- Presses a small gearmotor's can into its seat so that it neither rattles nor shifts. One pad goes above each can, one behind it.
- Datum: the can's axis, 5 mm above a circuit board.
- Above: the can has a flat top 6.6 mm wide. The bracket's pocket is 10.4 x 8.4 mm, its floor 0.65 mm from the can.
- Behind: the can's flank is round, 6 mm in radius. The pocket is 10.4 mm long, reaches from the board to 4.2 mm above the axis, and lies 0.65 mm from the flank's crown.
- When the robot reverses, the rear pad must hold 1.2 N.
- It has to stay in the bracket when the motor comes out.
- Four per robot: 400 a year, indoors.

One pad serves both places: 10 x 8 mm, 1 mm thick, with 1 mm corner radii. That leaves 0.2 mm at its edges, and 1 mm below it in the rear pocket. In the 0.65 mm gap it is squeezed by 0.35 mm, which also takes up variation in the printed bracket and the can.

The rear position decides the grade of foam. Against the round flank only a strip about 4 mm high touches, so 1.2 N acts on 4 x 10 = 40 mm², or 30 kPa. That calls for a firm foam, and its force at this squeeze is still to be tested.

The foam is self-adhesive on one face and sticks to the bracket only, so the motor lifts out clean. Laser cutting from sheet needs no tool.

The model, in build123d:

```python
"""Foam pad, drawn flat and unsqueezed. The origin is the middle of the face that meets the can, not the can's axis; x runs along the can, and the top face sticks to the bracket."""

from build123d import *

PAD_L = 10
PAD_W = 8
PAD_T = 1
PAD_R = 1

with BuildPart() as pad:
    with BuildSketch():
        RectangleRounded(PAD_L, PAD_W, PAD_R)
    extrude(amount=PAD_T)

result = pad.part
```
